This part closes the slip clutch on the hip axle of a toy robot and gives the gear case a bearing to turn on. Measure from the end face of the clutch hub, where the part starts.

- Axle: steel hexagon, 5 mm across flats. The part must turn with it, without play.
- Clutch spring: 15.4 mm outside, 1.3 mm wire, round the axle. It presses on the part at 0 mm with 34 N, and with 38 N while the clutch slips.
- Gear case: its wall lies from 2.0 to 3.8 mm and has a 9.2 mm bore. It turns 65° about the part and loads it with up to 70 N. The part must not slip out through that bore.
- The next part on the axle bears on this one at 9.5 mm and takes the thrust.

Greased, indoors; 50,000 a year.

The part needs a wide face for the spring and a narrow journal for the case, so it is a flange with a sleeve. I mould it in acetal, which runs well against the case and needs no separate bush.

The flange is 17 mm across, to cover the 15.4 mm spring, and 1.8 mm thick. That leaves 0.2 mm to the case wall, which shuts the flange in. Bending where it meets the sleeve is small: 38 N × 2.6 mm / (28 × 1.8² / 6) = 6.5 MPa.

The sleeve is 9 mm across and runs on to 9.5 mm, where it meets the next part. In the 9.2 mm bore the pressure is 70 / (9 × 1.8) = 4.3 MPa.

The hexagonal bore is 4.92 mm across flats, so it presses on the axle without play. It is true to size for 7.5 mm, and the last 2 mm are drafted. All faces draw in line with the axle, so a plain two-part mould does it.

CAD program (build123d, mm):

```python
"""Spring seat."""

import math
from functools import cache
from build123d import *

WALL = 1.8
DRAFT = 1.5
BOSS_DRAFT = 0.7
HIP_HEX = 5
HEX_GRIP = 0.08  # hubs are pressed on their hexagons, so that the body has no play on its axle
SLEEVE_D, SEAT_D, HEX_LAND = 9, 17, 7.5
LEVER_SEAT = 21.5


def polar(centre, radius, angle):
    return centre[0] + radius * math.cos(math.radians(angle)), centre[1] + radius * math.sin(math.radians(angle))


def anticlockwise(outline):
    area = sum(a[0] * b[1] - b[0] * a[1] for a, b in zip(outline, outline[1:] + outline[:1]))
    return outline if area > 0 else outline[::-1]


def ring(outline, inset, height):
    """The lines and arcs of an outline, moved inward, at a height."""
    outline, turns = anticlockwise(outline), []
    for k, corner in enumerate(outline):
        a, b, c = (Vector(*p[:2], height) for p in (outline[k - 1], corner, outline[(k + 1) % len(outline)]))
        come, go = (b - a).normalized(), (c - b).normalized()
        bend = math.atan2(come.cross(go).Z, come.dot(go))
        b += Vector(0, 0, 1).cross(come + go) * (inset / (1 + come.dot(go)))
        radius = max(corner[2] - math.copysign(1, bend) * inset, 0.3) if corner[2:] and corner[2] else 0
        reach = radius * math.tan(abs(bend) / 2)
        turns.append([b - come * reach, b + (go - come).normalized() * radius * (1 / math.cos(bend / 2) - 1), b + go * reach] if radius else [b])
    edges = []
    for turn, following in zip(turns, turns[1:] + turns[:1]):
        if turn[1:]:
            edges.append(Edge.make_three_point_arc(*turn))
        edges.append(Edge.make_line(turn[-1], following[0]))
    return edges


def flank(height, inside, bevel, base, draft):
    """(inset, height) up a drafted wall with its bevel (rise, run), for the surface that lies so far inside."""
    lines = [(-base * math.tan(math.radians(draft)), math.tan(math.radians(draft)))]
    if bevel:
        knee, lean = height - bevel[0], bevel[1] / bevel[0]
        lines.append((lines[0][0] + (lines[0][1] - lean) * knee, lean))
    lines = [(start + inside * math.hypot(1, lean), lean) for start, lean in lines]
    knees = [(a[0] - b[0]) / (b[1] - a[1]) for a, b in zip(lines, lines[1:])]
    levels = [base, *(w for w in knees if base + 0.1 < w < height - inside - 0.1), height - inside]
    return [(max(start + lean * w for start, lean in lines), w) for w in levels]


def sloped(solid, facets, inside):
    """Cuts facets: each a plane through three points, or a ramp between two."""
    for facet in facets:
        a, b, *c = map(Vector, facet)
        normal = (b - a).cross(c[0] - a if c else Vector(0, 0, 1).cross(b - a)).normalized()
        normal *= math.copysign(1, normal.Z)
        solid -= Solid.make_box(900, 900, 400).moved(Plane(a - normal * inside, z_dir=normal).location * Pos(-450, -450))
    return solid


def pad(outline, height, inside=0, bevel=None, facets=(), base=0, draft=DRAFT):
    """An outline extruded with draft, bevelled and faceted."""
    rings = [ring(outline, *level) for level in flank(height, inside, bevel, base, draft)]
    faces = [Face(Wire(rings[0])), Face(Wire(rings[-1]))]
    for lower, upper in zip(rings, rings[1:]):
        for a, b in zip(lower, upper):
            straight = a.geom_type == GeomType.LINE
            faces.append(Face(Wire.make_polygon([a @ 0, a @ 1, b @ 1, b @ 0])) if straight else Face.make_surface_from_curves(a, b))
    return sloped(Solid(Shell(faces)).fix(), facets, inside)


def prism(outline, base, top, inset=0):
    return Solid.extrude(Face(Wire(ring(outline, inset, base))), (0, 0, top - base))


def turned(centre, profile):
    """A solid of revolution from (radius, height) points."""
    return Solid.revolve(Face(Wire.make_polygon([(r, 0, w) for r, w in profile])), 360, Axis.Z).moved(Pos(*centre))


def rod(centre, d, base, top):
    return Solid.make_cylinder(d / 2, top - base, Plane((*centre, base)))


def tapered(centre, d, start, end, land=0, grow=-1):
    """A peg or a core pin: d across at its start and over its land, then drafted."""
    knee = start + math.copysign(land, end - start)
    far = d / 2 + grow * abs(end - knee) * math.tan(math.radians(BOSS_DRAFT))
    return turned(centre, [(0, start), (d / 2, start), *([(d / 2, knee)] if land else []), (far, end), (0, end)])


def fused(first, *others):
    return first.fuse(*others) if others else first


def flipped(solid, level=0):
    return solid.mirror(Plane.XY.offset(level))


def hexagon(centre, flats, base, top, *mouths):
    """A hexagonal bore: true to size from base to top, and drafted from there to its mouths."""
    outline = [polar(centre, flats / math.sqrt(3), 60 * k) for k in range(6)]
    ends = [pad(outline, w, base=top, draft=-BOSS_DRAFT) if w > top else flipped(pad(outline, -w, base=-base, draft=-BOSS_DRAFT)) for w in mouths]
    return fused(prism(outline, base, top), *ends)


SPRING_SEAT = 12


@cache
def make_spring_seat():
    """Pressed on the hip axle, it holds the clutch together; its sleeve carries the gear case, which shuts its flange in."""
    with BuildPart() as p:
        add([rod((0, 0), SEAT_D, 0, WALL), tapered((0, 0), SLEEVE_D, WALL, LEVER_SEAT - SPRING_SEAT)])
        add(hexagon((0, 0), HIP_HEX - HEX_GRIP, 0, HEX_LAND, LEVER_SEAT - SPRING_SEAT), mode=Mode.SUBTRACT)
    return p.part


result = make_spring_seat()
```
